A 190 kg machine is pushed about by two bow handles on its console, and the console's sheet is only 1.5 mm thick. This part sits behind the sheet at one handle and spreads the push, which may reach 200 N on a single handle. The handle has two M6 threads 160 mm apart, 13 mm deep. From the line through them, the body of a battery gauge is 19 mm toward the console's middle and the side wall is 19 mm outward; along the line there is 107 mm each way from the handle's centre. It is dry in there. 400 a year.

Thin sheet would dent round the screws long before the handle gave way. I put a strip of 4 mm S235 behind it. Stiffness goes with the cube of thickness, so the strip is (4 / 1.5)³ = 19 times as stiff as the same width of sheet.

It is 30 mm wide and 184 mm long. That joins both screws in one piece and leaves 12 mm beyond the centre of each. It clears the gauge and the side wall by about 4 mm each.

The two holes are 6.6 mm, for M6. A 16 mm screw passes 5.5 mm of strip and sheet and still has 10.5 mm of thread in the handle. The strip is laser-cut with its holes and welded in, so nobody has to hold it while the handle is screwed on.

CAD program (build123d, mm):

```python
"""Handle backing."""

from build123d import *

SIDES = (-1, 1)
CLEAR = {3: 3.4, 4: 4.5, 5: 5.5, 6: 6.6, 8: 9, 10: 11}
HANDLE_SPAN = 160
BACKING_T = 4
HIGH = (Align.CENTER, Align.CENTER, Align.MAX)
CUT = Mode.SUBTRACT


def drill(d, depth, *places):
    with Locations(*places):
        Cylinder(d / 2, depth, align=HIGH, mode=CUT)


def outline(points):
    """A face through (u, v) corners; a third number rounds that corner."""
    face = Face(Wire.make_polygon([p[:2] for p in points]))
    for u, v, radius in (p for p in points if len(p) == 3):
        face = face.fillet_2d(radius, [face.vertices().sort_by_distance((u, v, 0))[0]])
    return face


def rectangle(u0, u1, v0, v1, radius=0):
    return [(u, v, radius) if radius else (u, v) for u, v in ((u0, v0), (u1, v0), (u1, v1), (u0, v1))]


def prism(plane, points, depth, mode=Mode.ADD):
    extrude(plane * outline(points), depth, dir=plane.z_dir, mode=mode)


with BuildPart() as strip:  # spreads a push on the handle along the panel
    prism(Plane.XY, rectangle(-15, 15, -HANDLE_SPAN / 2 - 12, HANDLE_SPAN / 2 + 12, 3), BACKING_T)
    drill(CLEAR[6], BACKING_T, *[Pos(0, s * HANDLE_SPAN / 2, BACKING_T) for s in SIDES])

result = strip.part
```
